Inside a gripper's reducer, two small stepped gears turn on fixed or slower 3 mm steel journals, ground to m6. Each gear needs a bearing in its bore. The bore is 4.5 mm and 7.6 mm long, counted from the end face of the 6.2 mm hub at z 0; pressing on a wheel beforehand may have closed it by up to 0.014 mm. At z 7.6 one journal ends in a shoulder with a 0.5 mm root radius. On the hub's side the gear runs against a clip or the housing, 0.6 mm from the hub, and needs about 0.1 mm of end play. Radial load is around 50 N, and nearly three times that for a moment when the gripper closes hard. The fastest gear turns at about 1,000 rpm, in grease that is never renewed. 2,000 bushes a year.

Plain bronze suits a journal this small: 50 N on about 3 x 7.4 mm is only 2.3 MPa. I choose phosphor bronze, turned from bar and reamed.

The outside is 4.46 mm, so the bush still slips into a seat that the wheel's press has closed. It is then bonded. A press fit would shrink the bore by an uncertain amount; this way the reamed 3.03 mm survives and leaves 0.02 to 0.04 mm of play on the journal.

A flange of 6 mm diameter and 0.5 mm thickness stops against the hub. It sets the depth during bonding, takes the end thrust instead of the adhesive, and leaves the 0.1 mm of end play.

The sleeve is 7.1 mm long, 0.5 mm shorter than the bore, so its far end stays clear of the root radius at the journal's shoulder. A small chamfer at that end of the bore helps it over the journal.

The model, in FreeCAD:

```python
"""Gear bush."""

import FreeCAD as App
import Part
from FreeCAD import Vector

EDGE = 0.3
ROOT_R = 0.5  # root radius at the journal's shoulder; the sleeve stops short by as much
PIN_D = 3
RUNNING = 0.03
SHIM_T = 0.5
BUSH_D, BUSH_PLAY, BUSH_EDGE, WASHER_D = 4.5, 0.04, 0.2, 6
PINION_FACE = 5
PINION_HUB = 2.6
STAGE_BUSH_L = PINION_HUB + PINION_FACE - ROOT_R


def seat(d, depth, lead=EDGE):
    """A reamed or bored seat with a lead-in."""
    bore = Part.makeCylinder(d / 2, depth - lead, Vector(0, 0, -depth))
    mouth = Part.makeCone(d / 2, d / 2 + lead, lead, Vector(0, 0, -lead))
    return bore.fuse(mouth)


length = STAGE_BUSH_L

bush = Part.makeCylinder((BUSH_D - BUSH_PLAY) / 2, length)
top_edges = [e for e in bush.Edges if e.BoundBox.ZMin > length - 0.01]
bush = bush.makeChamfer(BUSH_EDGE, top_edges)
washer = Part.makeCylinder(WASHER_D / 2, SHIM_T, Vector(0, 0, -SHIM_T))
bush = bush.fuse(washer).removeSplitter()
cutter = seat(PIN_D + RUNNING, length + SHIM_T, BUSH_EDGE).translated(Vector(0, 0, length))
bush = bush.cut(cutter).removeSplitter()

result = bush
Part.show(result)
```
